A small mecanum-wheeled robot hangs two long channel rails under its deck. This part ties their lower flanges together so that the wheels can't push the rails apart or inward.
- The rails face each other. Their webs are 271.6 mm apart inside, and the lower flanges are 2.5 mm thick.
- Each flange has a 5 mm hole, 127 mm from the robot's centreline. The part lies on top of the flanges.
- Screws can only be driven from below, and nobody can hold a nut above.
- At one of its two stations it passes between motors with a 38 mm gap; the flange holes there lie 13.6 mm from the nearer motor.
- Load: up to about 70 N along its length, in either direction.
- Indoor use. Four are needed a year.

The tie carries only 70 N, so stiffness and an easy joint decide the shape. I use 20 x 20 x 2 mm aluminium channel, open side up. Its section is 112 mm², so the direct stress is 0.6 MPa. The load enters at the underside, 7.4 mm below the section's centroid, and this bending adds 0.9 MPa. The total of about 1.5 MPa is still very little for aluminium, and the upright flanges keep it from bowing. At 20 mm wide it leaves 3.6 mm to the nearer motor.

It is sawn to 268 mm, which leaves 1.8 mm to each rail web, so the saw cut needs no close tolerance. The only other work is two 5.4 mm holes, 254 mm apart, for self-clinching M4 nuts. They press in from the open side and stay put while a screw comes up from below. The 16 mm inside width clears the 7.9 mm nut body. Standard profile, a saw and a drill jig suit four pieces a year.

CAD program (OpenSCAD, mm):

```openscad
// Cross channel.

$fn = 96;

eps = 0.01;

GRID = 12.7;
CLINCH_HOLE = 5.4;
INNER_ROW = 10 * GRID;
TIE = 20;
TIE_WALL = 2;
TIE_L = 268;

module channel() {
    rotate([90, 0, 0])
        linear_extrude(TIE_L, center = true)
            difference() {
                translate([-TIE / 2, 0])
                    square(TIE);
                translate([-TIE / 2 + TIE_WALL, TIE_WALL])
                    square([TIE - 2 * TIE_WALL, TIE]);
            }
}

difference() {
    channel();
    for (side = [1, -1])
        translate([0, side * INNER_ROW, -eps])
            cylinder(d = CLINCH_HOLE, h = TIE_WALL + 2 * eps);
}
```
